- Stiffens the joint between a truck's rear axle beam and the plate that carries a drive wheel. Each joint has one on either side of the beam; 600 are needed a year.
- Datum: the beam's lower edge at its end.
- Beam: square steel tube, 120 × 120 × 8, outer corners of 16 mm radius.
- Plate: 25 mm steel, lying against the beam's underside and running on past its end. It is much wider than the beam from 63 mm inboard of the end outward.
- Load: the wheel pushes up with 17.7 kN, 124 mm beyond the beam's end.
- Screw heads on the plate reach out to a 106 mm radius around the wheel's steering axis, which is on the beam's centre line.
- After welding, a seat is milled 2.5 mm deep into the plate's top, out to a 115 mm radius around the same axis.

The wheel bends the plate upward about the beam's end with 17.7 kN × 0.124 m = 2.2 kN m. Without gussets, that moment enters the tube through its thin bottom wall. A pair of upright plates takes it into the side walls.

Each is laser-cut from 12 mm S355 and welded flat against the tube. It laps 56 mm of beam, where the plate is already wide enough to stand on, and runs 18 mm past the end. Its outer corner stays about 16 mm clear of the screw heads.

The milled seat sets that length. The corner stands √(60² + 106²) = 121.8 mm from the steering axis and the cutter reaches 115 mm, which leaves almost 7 mm for the weld. If the gusset ran 26 mm past the beam's end, its corner would stand at √(60² + 98²) = 114.9 mm, and the cutter would take the weld off there.

It is 100 mm high, so its top weld lies on the tube's flat wall, below the upper corner radius. The outer edge slopes down to 10 mm, to hand the moment over to the plate gradually. At the gusset's tip that is still 17.7 kN × 0.106 m = 1.9 kN m, and from there the plate bears it alone.

At the beam's end the gusset is still 77.5 mm high. If the pair carried everything, each would see 1.1 × 10⁶ / (12 × 77.5² / 6) = 92 MPa, which is low for S355.

The part in build123d (millimetres):

```python
"""Axle gusset."""

import math
from build123d import *

BEAM = 120
BAND_T = 12


def contour(*corners, mode=Mode.ADD):
    """A closed outline in the sketch at hand; a corner's third number rounds it."""
    runs = []
    for k, corner in enumerate(corners):
        here, before, after = (Vector(c[0], c[1]) for c in (corner, corners[k - 1], corners[(k + 1) % len(corners)]))
        if len(corner) < 3:
            runs.append([here])
            continue
        a, b, r = (before - here).normalized(), (after - here).normalized(), corner[2]
        half = math.radians(a.get_angle(b)) / 2
        runs.append([here + a * (r / math.tan(half)), here + (a + b).normalized() * (r / math.sin(half) - r), here + b * (r / math.tan(half))])
    edges = []
    for run, following in zip(runs, runs[1:] + runs[:1]):
        if len(run) == 3:
            edges.append(Edge.make_three_point_arc(*run))
        if (following[0] - run[-1]).length > 1e-6:
            edges.append(Edge.make_line(run[-1], following[0]))
    add(Face(Wire(edges)), mode=mode)


with BuildPart() as p:
    with BuildSketch(Plane.YZ):
        contour((-56, 0), (18, 0), (18, 10), (-6, BEAM - 20), (-56, BEAM - 20))  # its tip's weld stays clear of the milled seat
    extrude(amount=BAND_T / 2, both=True)

result = p.part
```
